A roller passes the piston's force to each finger of an air gripper. It turns on a hardened 3 m6 pin, midway in a fork with a 4.4 mm gap, and runs in a ground slot 5 mm wide through a hardened steel plate 4 mm thick. The slot's flank may press on it with up to 537 N, when someone pushes a finger by hand; in normal work it rolls to and fro once a second with a little grease. The yearly need is 2,000.

Between a 3 mm pin and a 5 mm slot there is less than 1 mm of wall, so needles or balls won't fit and the roller is a plain ring. At 4.96 mm across it touches one flank at a time and can roll. A bore of 3.04 mm leaves it free on its pin.

It is 4 mm long, as wide as the slot's flank, with 0.2 mm to spare on each side in the fork. Edges broken by 0.2 mm leave 3.6 mm of contact. There, 537 N on a 2.48 mm radius gives about 1,490 MPa, far beyond soft steel. So it is bearing steel, turned from 6 mm bar, hardened right through and ground outside and in the bore.

The part in CadQuery (millimetres):

```python
"""Cam roller."""

import cadquery as cq

PLAY = 0.04
BREAK = 0.2  # chamfer on all four round edges
CAM_W = 5
ROLLER_D = CAM_W - PLAY
ROLLER_L = 4
ROLLER_BORE = 3.04

result = (
    cq.Workplane("XY")
    .circle(ROLLER_D / 2)
    .circle(ROLLER_BORE / 2)
    .extrude(ROLLER_L / 2, both=True)
    .edges("%CIRCLE")
    .chamfer(BREAK)
)
```
